A radio module with a signal lamp sits inside a plastic tower at the top of a surveying instrument. The user has to see the lamp from the front, while rain and fingers stay out.

The opening is 15 mm wide and 6 high with 2.9 mm corner radii, measured on an upright datum plane inside the tower. It widens outward by 1 degree a side. The tower's wall is 2.4 mm thick and leans back: its outer face lies about 4.9 mm ahead of the datum plane at the opening's lower edge and 2.5 mm at the upper one. The opening starts at the datum plane; behind its upper edge the wall runs on as a lip, about 0.7 mm high and as thick at its root.

Limits: at most 3 mm proud of the wall, and 3 mm of free depth behind the datum plane. No load beyond a knock; -20 to +50 °C in full sun. 3,000 a year.

Polycarbonate takes knocks and, tinted dark, still passes the lamp's light; injection moulding gives the shape in one step.

Because the wall leans, a thin flat pane would meet it along one edge only. The window is therefore a small plug with sides 4.2 mm long, which finds the wall along both the upper and the lower edge and gives the adhesive a seat all round. Its back comes to rest on the lip behind the upper edge; the draft alone wouldn't stop it, since the plug at its widest is still 0.1 mm smaller than the opening at the datum plane and would slip right through. It is 14.9 × 5.9 mm at its widest, and its sides have the same 1 degree of draft as the opening. That leaves about 0.12 mm for the bond line everywhere.

A solid plug would sink as it cools, so it is hollowed from behind, 3 mm deep. The sides are then about 1.6 mm thick and the front 2.2, and the lamp's light has less plastic to cross. The front rises another 1 mm with steeply bevelled edges, so water runs off the front and no sharp rim is left to catch a sleeve. Along the upper edge it doesn't run off: there the plug's side stands 1.7 mm out of the wall and falls back toward it by 1 degree, so water lies on the bond line. A fillet of adhesive must fill that corner and slope out to the bevel.

The part in CadQuery (millimetres):

```python
"""Lamp window."""

import cadquery as cq

DRAFT = 1
LAMP_SIZE = (15, 6)


def centred(size, radius):
    """A rounded rectangle about the origin."""
    return cq.Sketch().rect(*size).vertices().fillet(radius)


outer = centred([size - 0.1 for size in LAMP_SIZE], 2.85)
inner = centred([size - 3.4 for size in LAMP_SIZE], 1.2)

body = cq.Workplane("XY", origin=(0, 0, 4.2)).placeSketch(outer).extrude(-4.2, taper=DRAFT)
rim = cq.Workplane("XY", origin=(0, 0, 4.2)).placeSketch(outer).extrude(1, taper=40)
pocket = cq.Workplane("XY").placeSketch(inner).extrude(3, taper=2)

result = body.union(rim).cut(pocket)
```
